A 50 ml syringe needs a rod that joins the user's thumb, or a pump's drive, to a rubber piston. Distances run from the thumb face.

1. The piston's rear face sits at 142 mm. Its cavity is 20.4 mm across, with two 22.8 mm grooves, at 144.2 to 145.8 and 153.8 to 155.2 mm, and an end wall that rises to 155.7 mm at the centre. It must push on in a straight line without trapping air, and have no end play.
2. The rod slides in a 28.0 mm bore. A bead at the mouth, 27.1 mm across with a 45° inner ramp, must catch it after about 90 mm of draw. Fully in, the bead's crest is at 40 mm.
3. The pump takes a round plate 29.5 to 30.5 mm across, up to 3.2 mm thick. A 4.5 mm fork enters behind it from one side, to the centre.
4. Push 138 N; pull 76 N, with the fingers anywhere on the plate's rim.
5. Single use, ethylene oxide sterilised, under 20 g.
6. 30 million a year.

Weight and a straight mould opening both point to four ribs in a cross, 2 mm thick but for the foot of one, injection moulded in medical polypropylene. They buckle by twisting near 1,100 N, far above the 138 N push. The mould parts along one rib plane, with 0.5° of draft. A slide along the rod forms the thumb face, whose ridges lie in a 0.3 mm recess with a closed rim.

Two 22.8 mm discs snap into the piston's grooves. The front one is 1.6 mm thick in a 1.4 mm groove, so the rubber grips it without play; 1.2 mm notches in both let air out. A 26.8 mm disc backs the piston's rear face.

The 27.7 mm stop disc has its underside at 130 mm and lands on the bead after 89.7 mm. Its front edge is chamfered for the way in.

Behind the 30 mm plate, a 5 mm slot runs 2 mm past the centre for the fork. A 2.6 mm web and one tapering rib carry the plate from the far side. The weak case is a 76 N pull wholly on the slot side's rim. At 2 mm thick, that rib would go just past yield at its edge: about 33 MPa, against some 30. It is therefore 3 mm thick between the plate and 42 mm. The pull acts 18.1 mm from the neutral axis of web and rib, so it bends them with 1,370 N mm; on 390 mm⁴, with the edge 6.8 mm out, that makes 24 MPa, less 1 for the straight pull: about 23 MPa. The thicker foot adds 0.4 g, for a rod of about 18 g.

The plate itself now comes closest to yield. Where the slot ends, the same pull bends it with 76 N × 14.1 mm = 1,070 N mm, on a section modulus of 40 mm³: about 27 MPa in tension. The rod thus takes the pull asked for, but the plate has little in hand.

The model, in build123d:

```python
"""Plunger rod."""

from math import radians, tan
from build123d import *

PISTON_L = 15
HEAD_R, HEAD_L, HEAD_RISE, HEAD_LEAD = 11.4, 13.2, 0.5, 0.6  # the rod's head, which hooks in just behind the piston's front; HEAD_L and BARB_Z run from the piston's rear face
NECK_R, BARB_Z, GROOVE_FILLET = 10.2, 2.2, 0.3  # the piston's cavity, and the rod's barb in its rear groove
DRAFT = 0.5  # degrees, both ways from the parting plane YZ
ROD_L, RIB_R, RIB_T, RIB_FILLET, DISC_T, BACK_R = 142, 13.2, 2, 0.6, 1.6, 13.4
THUMB_R, THUMB_T, THUMB_RIM, THUMB_FILLET = 15, 3, 1.2, 0.5
RIDGES, RIDGE_PITCH, RIDGE_W, RIDGE_H = 13, 2, 0.8, 0.3
SLOT_X, SLOT_Z, SLOT_FILLET = 2, 8, 1.7  # end and ceiling of the drive slot
WEB_T, WEB_FILLET = 2.6, 1.2  # the web that closes the slot, for a pull on the plate's rim
FOOT_R, FOOT_T, TAPER_Z = 10.7, 3, 42  # the rib that runs down to the thumb plate, thicker there for a pull on the slot side's rim
STOP_R, STOP_Z = 13.85, 130  # the disc that meets the bead
STOP_LEAD = 0.5
GUIDE_Z = 100  # from here the ribs are as wide as the backing disc, to steady the drawn rod in the mouth
HEAD_PLAY = 0.2  # of the ribs in the piston
VENT_W = 1.2  # notches in head and barb


def fall(run):
    """Draft of the rod over a run along its pull."""
    return run * tan(radians(DRAFT))


def near(section, *points):
    """The corners of a sketch that lie at these points."""
    return [section.vertices().sort_by_distance(point)[0] for point in points]


def disc(r, z, lead=0, back=0):
    """A drafted disc of the rod with its underside at z; lead chamfers its front edge, back rounds its rear edge."""
    with BuildPart() as plate:
        with BuildSketch(Plane.XZ) as section:
            with Locations((0, z)):
                Rectangle(r, DISC_T, align=Align.MIN)
            if lead:
                chamfer(near(section, (r, z + DISC_T)), lead)
            if back:
                fillet(near(section, (r, z)), back)
        revolve(axis=Axis.Z)
        with BuildSketch(Plane.YZ):
            with Locations((0, z + DISC_T / 2)):
                Rectangle(3 * r, DISC_T)
        extrude(amount=2 * r, both=True, taper=DRAFT, mode=Mode.INTERSECT)
    return plate.part


def drive_slot():
    """The room between thumb plate and foot disc, open toward -x."""
    with BuildPart() as slot:
        with BuildSketch(Plane.YZ.offset(SLOT_X)):
            with Locations((0, (THUMB_T + SLOT_Z) / 2)):
                Rectangle(2 * THUMB_R, SLOT_Z - THUMB_T)
        extrude(amount=-2 * THUMB_R, taper=-DRAFT)
        fillet(slot.edges().filter_by(Axis.Y).group_by(Axis.X)[-1], SLOT_FILLET)
    return slot.part


web_x, foot_z, barb_z, head_z = SLOT_X + WEB_T, SLOT_Z + DISC_T, ROD_L + BARB_Z, ROD_L + HEAD_L
neck_r = NECK_R - HEAD_PLAY
with BuildPart() as ribs:
    # The thicker foot of the rib that carries the thumb plate; the step at its end has draft too
    with BuildSketch(Plane.XY.offset(THUMB_T / 2)) as foot:
        Rectangle(RIB_T, 2 * THUMB_R)
        Trapezoid(FOOT_T, THUMB_R, 90 - DRAFT, rotation=-90, align=(Align.CENTER, Align.MIN))
        fillet(foot.vertices().sort_by_distance((0, 0))[:2], RIB_FILLET)
    extrude(amount=TAPER_Z)
    with BuildSketch(Plane.YZ):
        Rectangle(3 * THUMB_R, 2 * TAPER_Z)
    extrude(amount=2 * THUMB_R, taper=DRAFT, mode=Mode.INTERSECT)
    # A cross; the pair of ribs that stands along the pull has draft
    with BuildSketch(Plane.XY.offset(THUMB_T / 2)) as cross:
        Rectangle(RIB_T, 2 * THUMB_R)
        for turn in (90, -90):
            Trapezoid(RIB_T, THUMB_R, 90 - DRAFT, rotation=turn, align=(Align.CENTER, Align.MIN))
        fillet(cross.vertices().sort_by_distance((0, 0))[:4], RIB_FILLET)
    extrude(amount=head_z)
    # Its outline, which steps in under the piston
    with BuildSketch(Plane.XZ):
        Polygon((0, 0), (RIB_R, 0), (RIB_R, TAPER_Z), (BACK_R, GUIDE_Z), (BACK_R, ROD_L - DISC_T / 2), (neck_r, ROD_L - DISC_T / 2),
                (neck_r, head_z - DISC_T / 2), (0, head_z - DISC_T / 2), align=None)
    revolve(axis=Axis.Z, mode=Mode.INTERSECT)
    # One rib tapers to the thumb plate
    with BuildSketch(Plane.XZ):
        Polygon((FOOT_R, 0), (THUMB_R, 0), (THUMB_R, TAPER_Z), (RIB_R, TAPER_Z), align=None)
    extrude(amount=RIB_T, both=True, mode=Mode.SUBTRACT)
with BuildPart() as rod:
    # Thumb plate and foot, cut back to the cross web on one side
    with BuildSketch(Plane.XZ) as section:
        Polygon((0, 0), (THUMB_R, 0), (THUMB_R, THUMB_T), (RIB_R, THUMB_T), (RIB_R, foot_z), (0, foot_z), align=None)
        fillet(section.vertices().group_by(Axis.X)[-1], THUMB_FILLET)
        fillet(near(section, (RIB_R, THUMB_T)), WEB_FILLET)
    revolve(axis=Axis.Z)
    with BuildSketch(Plane.XZ):
        Polygon((web_x, THUMB_T), (web_x + THUMB_R, THUMB_T - fall(THUMB_R)), (web_x + THUMB_R, 2 * foot_z), (-THUMB_R, 2 * foot_z),
                (-THUMB_R, foot_z - fall(THUMB_R)), (0, foot_z), (web_x, foot_z - fall(web_x)), align=None)
    extrude(amount=2 * THUMB_R, both=True, mode=Mode.SUBTRACT)
    add(ribs)
    add(drive_slot(), mode=Mode.SUBTRACT)
    # Ridges inside the rim of the thumb face
    with BuildSketch():
        Circle(THUMB_R - THUMB_RIM)
        with GridLocations(0, RIDGE_PITCH, 1, RIDGES):
            Rectangle(2 * THUMB_R, RIDGE_W, mode=Mode.SUBTRACT)
    extrude(amount=RIDGE_H, mode=Mode.SUBTRACT)
    # Stop disc, backing disc and barb
    add(disc(STOP_R, STOP_Z, lead=STOP_LEAD))
    add(disc(BACK_R, ROD_L - DISC_T))
    add(disc(HEAD_R, barb_z, lead=HEAD_LEAD, back=GROOVE_FILLET))
    # Head, which pushes and pulls the piston's face
    with BuildSketch(Plane.XZ) as section:
        Polygon((0, head_z - DISC_T - fall(HEAD_R)), (HEAD_R, head_z - DISC_T), (HEAD_R, head_z - HEAD_LEAD),
                (HEAD_R - HEAD_LEAD, head_z), (0, head_z + HEAD_RISE), align=None)
        fillet(near(section, (HEAD_R, head_z - DISC_T)), GROOVE_FILLET)
    revolve(axis=Axis.Z)
    # Vents, which let the air out as the piston goes on
    with BuildSketch(Plane.XY.offset(ROD_L)):
        with PolarLocations(NECK_R, 2):
            Rectangle(HEAD_R, VENT_W, align=(Align.MIN, Align.CENTER))
    extrude(amount=PISTON_L, mode=Mode.SUBTRACT)

result = rod.part
```
